- Purpose: the outer skin of an instrument's keypad. It keeps ethanol and spilt buffer away from the switches behind it and passes a finger's push on to them.
- It is glued to the face of a flat metal plate of 102 x 76 mm with 3 mm corners. Positions are (across, up) from the plate's middle.
- The plate has four triangular openings, point up, at (±9 and ±27, -16), each 15 mm wide and 13.6 mm high.
- In each opening stands a switch plunger, 3.5 mm thick. Its end is 0.5 mm above the plate's face; it moves 0.25 mm and clicks at 2.6 N.
- Two clear panes lie level with the plate's face: 68 x 20 mm at (0, 15) over a display, and 7 x 7 mm at (0, -8) over a lamp. Both must be seen, and their edges sealed.
- The keys should be found by touch.
- Yearly need: 1,000.

A key that moves only 0.25 mm needs no separate cap: a closed skin can bend that far. So the foil is one piece of 0.28 mm PET, which stands ethanol and repeated bending, and it has no gap round the keys.

Each key is embossed hot, 0.5 mm high, so its underside just meets the plunger. Fully pressed it still stands 0.25 mm proud. The flanks rise 0.5 mm over 1 mm: they come off the form easily, and the foil stretches there by only √(1² + 0.5²) - 1 = 12 %. The base of each key stays 0.4 mm inside the plate's opening, which leaves a free strip to bend.

The only cut-outs lie over the panes. The display opening is 62 x 14 mm, so the foil laps its pane by 3 mm all round. The lamp shows through a small triangle, point down, with at least 1.3 mm of lap. Glue on these laps closes the skin, and glue on the plate's face keeps liquid from creeping in under the rim; the keys stay free of it.

The part in build123d (millimetres):

```python
"""Keypad foil. One closed membrane with four embossed keys; the two windows are glued all round under its openings."""

from build123d import *

CUT = Mode.SUBTRACT
PAD_W = 102
PAD_L = 76
FOIL = 0.28
LCD_Y, KEY_Y, LAMP_Y, KEY_X, KEY_R = 15, -16, -8, [(i - 1.5) * 18 for i in range(4)], 9
EMBOSS = 0.5


def triangle(radius, corner):
    with BuildSketch() as shape:
        RegularPolygon(radius, 3, rotation=90)
        fillet(shape.vertices(), corner)
    return shape.face()


def key_outline(grow):
    return triangle(KEY_R + 2 * grow, 1.5 + grow)


def key_domes(z):
    dome = Solid.make_loft([key_outline(0.4).outer_wire(), Pos(Z=EMBOSS) * key_outline(-0.6).outer_wire()], ruled=True)
    return [Pos(x, KEY_Y, z) * dome for x in KEY_X]


embossed = True

with BuildPart() as foil:
    with BuildSketch():
        RectangleRounded(PAD_W, PAD_L, 3)
        with Locations((0, LCD_Y)):
            RectangleRounded(62, 14, 1, mode=CUT)
        add(Pos(0, LAMP_Y) * Rot(Z=180) * triangle(3.2, 1), mode=CUT)
    extrude(amount=FOIL)
    if embossed:
        add(key_domes(FOIL))
        add(key_domes(0), mode=CUT)

result = foil.part
```
